Rope wheel in a hanging block that turns a dredge pump's hoisting rope from the pump toward its winch.

- Rope: 12.7 mm, 6 × 36 with a steel core. It should bend over at least 20 rope diameters, and may come in up to 2.3° off square.
- Bearing: outer ring 68 mm across and 37 mm wide, with two circlip grooves. Fitted with 2.5 mm circlips, these hold a hub of 27 mm.
- The block's cheeks stand 46.2 mm apart, centred on the wheel, and reach 156 mm from its axis.
- Load on the axis: 22 kN working, 45 kN with the winch stalled.
- Rain, spray and grit from the rope.
- Twelve a year.

A groove bottom of 270 mm gives 270 / 12.7 = 21 rope diameters. The groove's 6.8 mm radius is a little over the rope's 6.35, so the rope is cradled without being pinched. Flanks at 20° a side clear the 2.3° lead.

The outside is 300 mm, so the groove is 15 mm deep and the rim stays inside the cheeks' 156 mm radius. At 40 mm wide the wheel leaves 3.1 mm a side, far too little for the rope to drop into.

Near the axis both faces are recessed to 96 mm diameter, leaving the 27 mm hub between the circlips. The bore is 0.03 mm under the bearing's 68 mm, for a press fit.

I turn it from C45 and leave the disc solid. It weighs about 19 kg, and for twelve a year lightening holes would only add work. Zinc plating protects it.

CAD program (CadQuery, mm):

```python
"""Sheave."""

from math import cos, radians, sin
import cadquery as cq

SEAT_GRIP = 0.03
SHEAVE_D, SHEAVE_W, SHEAVE_ROOT, SHEAVE_FLANK, GROOVE_R = 300, 40, 270, 20, 6.8
SHEAVE_BEARING = (40, 68, 38)
SHEAVE_HUB_W, SHEAVE_RECESS = 27, 96  # the hub lies between the two circlips


def section(*points):
    """The half section of a round piece, from (diameter, z) points."""
    return cq.Workplane("XZ").polyline([(d / 2, z) for d, z in points]).close()


def rope_groove(root, top, z, flank):
    """A round-bottomed groove with flanks at this angle, out past the diameter top."""
    centre, reach = root / 2 + GROOVE_R, top / 2 + 2
    half = (GROOVE_R + (reach - centre) * sin(radians(flank))) / cos(radians(flank))
    x, dz = centre - GROOVE_R * sin(radians(flank)), GROOVE_R * cos(radians(flank))
    return (
        cq.Workplane("XZ")
        .moveTo(reach, z + half)
        .lineTo(x, z + dz)
        .threePointArc((root / 2, z), (x, z - dz))
        .lineTo(reach, z - half)
        .close()
    )


half, hub, seat = SHEAVE_W / 2, SHEAVE_HUB_W / 2, SHEAVE_BEARING[1] - SEAT_GRIP
side = [(SHEAVE_D, half), (SHEAVE_RECESS, half), (SHEAVE_RECESS, hub), (seat, hub)]
sheave = (
    section(*side, *[(d, -z) for d, z in reversed(side)])
    .revolve(360, (0, 0, 0), (0, 1, 0))
    .edges("%CIRCLE")
    .filter(lambda e: abs(2 * e.radius() - SHEAVE_RECESS) > 0.01)
    .chamfer(1)
    .cut(rope_groove(SHEAVE_ROOT, SHEAVE_D, 0, SHEAVE_FLANK).revolve(360, (0, 0, 0), (0, 1, 0)))
)

result = sheave
```
